Lid for the sharpener's small peristaltic water pump, 20 a year. It closes the hose track and leads both hose ends upward. The hose is laid first; the lid then slides down over its ends.

Datum: rotor axis, and z = 0 on the housing's top, which spans x −34 to 23 and y −26.5 to 35.5.

- Track: radius 17, open on top. The 6.4 mm hose has its axis at z −7.5 and is pressed 9.2 mm wide; it must not climb off the rollers.
- Hose ends turn up at (−16, −19) and (−9, 20.5).
- Rotor: radius 13.5 up to z 0, then a 14 mm hub up to z 5.5.
- Threads in the housing: M3 at (−27, −5) and (−24, 30.5).
- A cable connector, 13 × 6 × 18 mm, needs an upright face behind the second port, from z 12.

The frame stands right of x 23. The rollers tug at the hose, which must not creep. Between track and ports it lies in channels of the housing, 5.8 mm wide and open on top, which pinch it too.

The lid has to guide the hose as well as cover it. A ring under the plate, from radius 14 to 16.8, drops 2.5 mm into the track. Its lower face is 5 mm above the hose's axis, so the flattened hose, 4.6 mm to either side, stays on the rollers.

The plate is 7 mm thick. A 16 mm recess, 6 mm deep, clears the rotor's hub by 0.5 mm and leaves 1 mm of roof.

A tight bore all the way up would make threading the hose a fight. The ports are therefore 7.4 mm wide, and only the top 2.5 mm narrows to 6.1 mm to grip it. Six-sided towers carry the ports, and a flat on the taller one takes the connector.

Two M3 screws go in from above, in counterbores beside the towers, so the lid comes off when a hose wears out.

It is printed in PETG with the ports upright, which keeps the gripping lands round.

The model, in build123d:

```python
"""Pump lid. x and y run from the rotor's axis, z from the bench: the housing's top is at z = 61."""

import math
from build123d import *

EDGE = 1  # broken edges of the large prints
FINE = 0.5  # broken edges of the small ones, and the lead-in of bores
PLAY = 0.2  # a side, between printed faces
STRETCH = 0.3  # on diameter, where rubber grips
CLEAR = {2: 2.4, 3: 3.4, 4: 4.5, 5: 5.5}  # clearance holes
HEAD_ROOM = {2: 4.6, 3: 6.4, 4: 8.4, 5: 9.4}  # counterbores
UP = (0, 0, 1)
DOWN = (0, 0, -1)
CUT = Mode.SUBTRACT


def middle(span):
    return (span[0] + span[1]) / 2


def length(span):
    return span[1] - span[0]


def around(centre, width):
    return centre - width / 2, centre + width / 2


def facing(point, way):
    """A place whose z axis points along way."""
    return Location(Plane(origin=point, z_dir=way))


def block(x, y, z, edge=0, mode=Mode.ADD):
    """A box between three spans, its edges broken."""
    with BuildPart(mode=Mode.PRIVATE) as box:
        with Locations((middle(x), middle(y), middle(z))):
            Box(length(x), length(y), length(z))
        if edge:
            chamfer(box.edges(), edge)
    add(box.part, mode=mode)


def prism(axis, outline, span, edge=0, mode=Mode.ADD):
    """An outline in the two other coordinates, extruded over a span of the axis."""
    plane = {"x": Plane.YZ.offset(span[0]), "y": Plane.XZ.offset(-span[1]), "z": Plane.XY.offset(span[0])}[axis]
    with BuildPart(mode=Mode.PRIVATE) as bar:
        with BuildSketch(plane):
            Polygon(*outline, align=None)
        extrude(amount=length(span), dir=plane.z_dir)
        if edge:
            chamfer(bar.edges(), edge)
    add(bar.part, mode=mode)


def turned(profile, place=Location(), mode=Mode.ADD):
    """A half section of (radius, height) points, revolved about the z axis of place."""
    with BuildPart(mode=Mode.PRIVATE) as body:
        with BuildSketch(Plane.XZ):
            Polygon(*profile, align=None)
        revolve(axis=Axis.Z)
    with Locations(place):
        add(body.part, mode=mode)


def boss(point, way, d, height, edge=0):
    """A round boss that stands on point."""
    top = [(d / 2, height - edge), (d / 2 - edge, height)] if edge else [(d / 2, height)]
    turned([(0, 0), (d / 2, 0), *top, (0, height)], facing(point, way))


def bore(point, way, d, depth, lead=0):
    """A hole from point on a face that looks along way."""
    mouth = [(d / 2 + lead, 0), (d / 2, -lead)] if lead else [(d / 2, 0)]
    turned([(0, 0), *mouth, (d / 2, -depth), (0, -depth)], facing(point, way), CUT)


def screw_hole(seat, way, d, grip, sunk=0):
    """A clearance hole under a screw's seat, and the counterbore over it."""
    bore(seat, way, CLEAR[d], grip)
    if sunk:
        bore(Vector(seat) + Vector(way) * sunk, way, HEAD_ROOM[d], sunk)


def slot(point, turn, travel, width, span):
    """An upright slot through a span of z."""
    with BuildSketch(Plane.XY.offset(span[0]), mode=Mode.PRIVATE) as plan:
        with Locations(point):
            SlotCenterToCenter(travel, width, rotation=turn)
    extrude(plan.sketch, amount=length(span), mode=CUT)


OUTER = 160
HOSE = 6.4
PUMP_AT = (-183, 23.5)
PUMP_X, PUMP_Y, PUMP_Z = (-34, -OUTER - PUMP_AT[0]), (-26.5, 35.5), (17, 61)
PUMP_LID_TOP = 68
TRACK = 17
TRACK_Z = 53.5
HOSE_GROOVE, LEDGE_R = around(TRACK_Z, 10), 14
ROTOR_HUB = (14, 5.5)
PORTS = [(-16, -19), (-9, 20.5)]  # in, out
TOWERS = [((-14, -19.5), 15, 15, 80), ((-9, 22), 14, 0, 86)]  # centre, corner radius, angle, top
PORT_COLLAR = (10, 1.5)
PORT_ROOM, PORT_GRIP = 7.4, 2.5  # the hose slides through the towers, and only a short land at the top grips it
LID_SCREWS, LID_SEAT = [(-27, -5), (-24, 30.5)], 64.5  # from above, behind the towers


def track_ends():
    """Where the hose leaves the track along a tangent, to each port."""
    r = TRACK - HOSE / 2
    return [(Vector(port).normalized() * r).rotate(Axis.Z, turn * math.degrees(math.acos(r / Vector(port).length)))
            for port, turn in zip(PORTS, (1, -1))]


def hose_channels(wide, span):
    for port, start in zip(PORTS, track_ends()):
        way = Vector(port) - start
        slot(start + way * 0.53, math.degrees(math.atan2(way.Y, way.X)), way.length * 1.06, wide, span)


under = PUMP_Z[1]
with BuildPart() as lid:
    block(PUMP_X, PUMP_Y, (under - EDGE, PUMP_LID_TOP), EDGE)
    block(PUMP_X, PUMP_Y, (under - EDGE, under), mode=CUT)
    boss((0, 0, under), DOWN, 2 * (TRACK - PLAY), under - HOSE_GROOVE[1], 0.3)
    bore((0, 0, HOSE_GROOVE[1]), DOWN, 2 * LEDGE_R, under - HOSE_GROOVE[1] + FINE)
    hose_channels(PORT_ROOM, (HOSE_GROOVE[1], under))
    for (centre, radius, angle, top), port in zip(TOWERS, PORTS):
        corners = [Vector(centre) + Vector(radius, 0).rotate(Axis.Z, angle + 60 * k) for k in range(6)]
        prism("z", [(p.X, p.Y) for p in corners], (PUMP_LID_TOP - EDGE, top), EDGE)
        boss((*port, top), UP, *PORT_COLLAR, edge=FINE)
        bore((*port, top + PORT_COLLAR[1]), UP, HOSE - STRETCH, top + PORT_COLLAR[1] - under, 0.3)
        bore((*port, under), DOWN, PORT_ROOM, top + PORT_COLLAR[1] - PORT_GRIP - under, EDGE)
    bore((0, 0, under), DOWN, ROTOR_HUB[0] + 2 * EDGE, ROTOR_HUB[1] + FINE)
    for x, y in LID_SCREWS:
        screw_hole((x, y, LID_SEAT), UP, 3, LID_SEAT - under, PUMP_LID_TOP - LID_SEAT)

result = lid.part
```
